This is the plug-in contact of a 200 A switching elbow, replaced on site when it burns. All lengths are from its shoulder.

- Behind: a copper lug with a flat seat and a 3/8-16 UNC thread, 12.9 mm deep. The lug may arrive slightly askew. The rubber pocket ends 18.8 mm behind the shoulder.
- Ahead: sprung fingers for a 12.7 mm contact. Metal must end at 107 mm.
- At the front end: a 6.35 mm glass-epoxy pin, inserted 15 mm, with a groove 3 mm wide and 0.4 deep centred 8 mm in. It must not pull out.
- Tightened to 13 N m with a 1/8 inch wire wrench that has a 9 mm hook, inside a rubber socket whose bore grows from 34.2 mm at 51 mm to 40.4 at 108.5.
- 10 kA for ten cycles.
- 100,000 a year.

Hard-drawn copper, turned and tinned, suits both the fingers and the clamped joint. Behind the thread is a 7.5 mm pilot with a coned tip. It enters the lug's 7.9 mm tapping hole first and squares the lug before the thread bites. It ends at 18.5 mm, 0.3 short of the pocket's end.

A round relief behind the shoulder leaves a 7.5 mm neck. At 13 N m the preload is about 6.8 kN, or 153 MPa there, about half of yield.

The 3.5 mm wrench hole is at 86 mm, where the socket is widening. Hook and wire need 12.2 mm, and 12.6 is free. The section left there is 82 mm², or 2.4 A/mm² at 200 A.

The front is reamed to 6.4 mm and 16 deep. Two stakes push copper into the pin's groove. They line up with the wrench hole, so the rest of the surface stays smooth for the fingers.

CAD program (build123d, mm):

```python
"""Probe. Two stakes drive copper into the pin's first groove. They line up with the wrench hole, and leave the contacts' track smooth."""

from math import radians, tan
from build123d import *

EDGE, DRILL_POINT = 0.5, 140
PROBE_D, PROBE_L, PROBE_EDGE = 12.7, 107, 0.2  # IEEE 386 figure 5 contact
THREAD_D = 3 / 8 * IN
THREAD_L, RELIEF_L, THREAD_LEAD = 12, 2, 1
PILOT_D, PILOT_L, PILOT_CONE, TIP_D = 7.5, 6.5, 3, 5.5  # it squares the lug before the thread bites
WRENCH_AT, WRENCH_D = 86, 3.5  # for the 9 long hook of a 1/8 inch wire wrench
PIN_D = 6.35
PIN_BORE, PIN_BORE_DEPTH = 6.4, 16
PIN_GROOVES, PIN_GROOVE_W, PIN_GROOVE_DEPTH = (-8, 33, 42), 3, 0.4  # from the probe's end
STAKE_D, STAKE_DEPTH = 2, 1


def outline(*corners):
    """A face in XY through corners (x, y), or (x, y, radius) where they are rounded."""
    with BuildSketch() as sketch:
        with BuildLine():
            Polyline([corner[:2] for corner in corners], close=True)
        make_face()
        for x, y, radius in (corner for corner in corners if len(corner) == 3):
            fillet(sketch.vertices().sort_by_distance((x, y, 0))[0], radius)
    return sketch.sketch


def drill_tip(d):
    return d / 2 / tan(radians(DRILL_POINT / 2))


staked = True

tip, floor = -THREAD_L - PILOT_L, PROBE_L - PIN_BORE_DEPTH
sides = [Rot(angle, 0, 0) * Pos(0, 0, PROBE_D / 2) for angle in (0, 180)]
with BuildPart() as probe:
    with BuildSketch():
        add(outline((tip, 0), (floor - drill_tip(PIN_BORE), 0), (floor, PIN_BORE / 2), (PROBE_L, PIN_BORE / 2),
                    (PROBE_L, PROBE_D / 2 - PROBE_EDGE), (PROBE_L - PROBE_EDGE, PROBE_D / 2), (0, PROBE_D / 2), (0, THREAD_D / 2),
                    (THREAD_LEAD - THREAD_L, THREAD_D / 2), (-THREAD_L, PILOT_D / 2), (tip + PILOT_CONE, PILOT_D / 2), (tip, TIP_D / 2)))
        with Locations((-RELIEF_L / 2, THREAD_D / 2)):
            Circle(RELIEF_L / 2, mode=Mode.SUBTRACT)
    revolve(axis=Axis.X)
    with Locations(sides), Locations((WRENCH_AT, 0)):
        CounterSinkHole(WRENCH_D / 2, WRENCH_D / 2 + EDGE, PROBE_D / 2, 90)
    if staked:
        with Locations(sides), Locations((PROBE_L + PIN_GROOVES[0], 0)):
            Hole(STAKE_D / 2, STAKE_DEPTH)
            with Locations((0, 0, (PIN_D - PROBE_D) / 2)):
                Cylinder(PIN_GROOVE_W / 2, 2 * PIN_GROOVE_DEPTH)

result = probe.part
```
